- Leads sound from the crown of a robot's head to a microphone array, without letting in noise from inside the head.
- Array: a disc 66 across and 8 thick with a foam gasket. One capsule is in the middle and six are on a 52 circle. Two 2.9 tapping screws, 13 long, pass through it at 15 either side of the middle.
- Head shell: 3.5 thick plastic, domed, leaning back 15 to 20 degrees at this place. It has a 2.5 hole over each capsule, all parallel to the array's axis.
- The array's face lies 15 under the shell's outer surface, measured at the middle.
- No screw may show on the head.
- Load: only the array's 30 g and its lead.
- 200 a year.

One face must be flat for the gasket and the other must fit a dome, with seven separate channels between them. That is simple to print and awkward to machine, so it is PA12, sintered from powder and left unpainted.

The body is a 66 mm disc, as wide as the array, so the whole gasket is backed. Its top follows the inside of the shell with 0.1 for glue. The bond holds the part without screws, and it also seals each channel from the next.

The channels are 3 mm against the shell's 2.5 holes. A shift of 0.25 in bonding therefore doesn't narrow a port.

Two 2.3 pilot holes, 7 deep, take the array's screws, which reach 5 beyond its 8 mm body. The holes end inside the nylon, so the screws never come near the shell.

The model, in build123d:

```python
"""Microphone duct. Bonded under the crown: a flat seat for the array's gasket, and a sealed way from each capsule to its port.

Drawn where it sits in the robot: z is the height above the floor, and y runs backward from the parting between the head's front and rear shells.
CROWN is the middle on the shell's outer surface; the array's axis runs through it, and leans back 17.6 degrees from z."""

import functools
import math
from build123d import *

BOND = 0.1  # glue line
HEAD = [
    (1277, 20, 18, 5, 0, 18, 0),
    (1279, 52, 44, 12, 0, 44, 0),
    (1296, 82, 69, 20, 10, 70, 5),
    (1317, 103, 92, 25, 25, 89, 12),
    (1332, 111, 104, 27, 35, 98, 18),
    (1368, 118, 106, 28, 42, 108, 24),
    (1412, 119, 104, 28, 45, 109, 28),
    (1446, 119, 96, 26, 45, 101, 30),
    (1461, 117, 88, 24, 42, 92, 30),
    (1471, 97, 77, 22, 32, 80, 24),
    (1487, 68, 57, 16, 18, 59, 14),
    (1498, 34, 30, 8, 0, 30, 0),
    (1500, 5, 5, 1, 0, 5, 0),
]
HEAD_WALL = 3.5


def paired(*points):
    """Each point and its mirror image in x."""
    return [(side * x, *rest) for x, *rest in points for side in (1, -1)]


def ring_of(d, *angles):
    return [(d / 2 * math.cos(math.radians(a)), d / 2 * math.sin(math.radians(a))) for a in angles]


PILOT = 2.3  # for 2.9 tapping screws
MIC_ARRAY_D, MIC_SCREWS, MIC_Y, MIC_DEEP = 66, paired((15, 0)), 38, 15  # so far behind the parting, and under the crown
MIC_HOLES, MIC_HOLE_D = [(0, 0), *ring_of(52, *range(30, 390, 60))], 2.5  # a port for each capsule


def fair(rows, t):
    """The row at t on the fair curve (a cubic B-spline) that the rows control; t counts rows from 0."""
    first, last = ([2 * a - b for a, b in zip(*pair)] for pair in (rows[:2], rows[:-3:-1]))
    i = min(max(int(t), 0), len(rows) - 2)
    f = t - i
    a, b, c, d = (1 - f) ** 3, 3 * f**3 - 6 * f * f + 4, 3 * (f + f * f - f**3) + 1, f**3
    return [(a * p + b * q + c * r + d * s) / 6 for p, q, r, s in zip(*[first, *rows, last][i : i + 4])]


def steps(start, end, count):
    return [start + (end - start) * k / count for k in range(count + 1)]


def root(rising, low, high):
    """Where a rising function passes zero."""
    for _ in range(26):
        middle = (low + high) / 2
        low, high = (middle, high) if rising(middle) < 0 else (low, middle)
    return low


@functools.cache
def quarter(half, depth, lean, square):
    """Control points of a section between an ellipse and a flat face with leaning flanks."""
    k, face, turn = square / 100, half - lean, math.pi / 16
    swell = (1 - k) * 3 / (2 + math.cos(turn))
    boxy = [*[(face * f, 1) for f in (0, 0.3, 0.58, 0.8, 0.93, 1)], (face + 0.25 * lean, 0.85), (face + 0.8 * lean, 0.45), (half + 0.1 * lean, 0)]
    points = [(swell * half * math.sin(j * turn) + k * x, depth * (swell * math.cos(j * turn) + k * y)) for j, (x, y) in enumerate(boxy)]
    return [(-points[1][0], points[1][1]), *points, *[(x, -y) for x, y in points[-2::-1]]]


def across(half, depth, lean, square, u):
    """The point of that section at u: 0 in the middle of its face, 1 and -1 on the parting."""
    x, y = fair(quarter(half, depth, lean, square), 1 + 8 * abs(u))
    return math.copysign(x, u), y


def front_of(rows, t, u):
    z, half, depth, lean, square = fair(rows, t)[:5]
    x, y = across(half, depth, lean, square, u)
    return Vector(x, -y, z)


def back_of(rows, t, u):
    z, half, *_, depth, square = fair(rows, t)
    x, y = across(half, depth, half / 4, square, u)
    return Vector(-x, y, z)


def normal(skin, t, u):
    here = skin(t, u)
    return (skin(t, u + 1e-4) - here).cross(skin(t + 1e-4, u) - here).normalized()


def lifted(skin, t, u, by):
    return skin(t, u) + normal(skin, t, u) * by


def lofted(skins, levels, by=0, spans=32, reach=lambda t: 1):
    """The solid inside one or two skins, moved out or in along their normals."""
    wires = []
    for t in levels:
        ribs = [[lifted(skin, t, u, by) for u in steps(-reach(t), reach(t), spans)] for skin in skins]
        if t in (levels[0], levels[-1]):
            level = sum(p.Z for rib in ribs for p in rib) / len(ribs) / (spans + 1)
            ribs = [[Vector(p.X, p.Y, level) for p in rib] for rib in ribs]
        if len(ribs) == 2:
            ribs[1][0], ribs[1][-1] = ribs[0][-1], ribs[0][0]
        edges = [Edge.make_spline(rib, parameters=list(range(spans + 1))) for rib in ribs]
        wires.append(Wire(edges if len(edges) == 2 else [edges[0], Edge.make_line(ribs[0][-1], ribs[0][0])]))
    return Solid.make_loft(wires)


face_skin = functools.partial(front_of, HEAD)
nape_skin = functools.partial(back_of, HEAD)


@functools.cache
def head_solid(by=0):
    return lofted([face_skin, nape_skin], steps(0, len(HEAD) - 1, 30), by, 20)


DOWN = (Align.CENTER, Align.CENTER, Align.MAX)


def facing(point, way, x=None):
    """A place whose z axis points that way."""
    return Plane(point, x, way).location if x else Plane(point, z_dir=way).location


def bores(places, d, depth):
    with Locations(*places):
        Cylinder(d / 2, depth, align=DOWN, mode=Mode.SUBTRACT)


CROWN_T = root(lambda t: MIC_Y - nape_skin(t, 0).Y, len(HEAD) / 2, len(HEAD) - 1)
CROWN = facing(nape_skin(CROWN_T, 0), normal(nape_skin, CROWN_T, 0), (1, 0, 0))
MIC_PORTS = [CROWN * Pos(*p) for p in MIC_HOLES]
MIC_SEAT = CROWN * facing((0, 0, -MIC_DEEP), (0, 0, -1), (1, 0, 0))

with BuildPart() as part:
    with Locations(CROWN):
        Cylinder(MIC_ARRAY_D / 2, MIC_DEEP, align=DOWN)
    add(head_solid(-HEAD_WALL - BOND), mode=Mode.INTERSECT)
    bores(MIC_PORTS, MIC_HOLE_D + 0.5, MIC_DEEP)
    bores([MIC_SEAT * Pos(*p) for p in MIC_SCREWS], PILOT, 7)

result = part.part
```
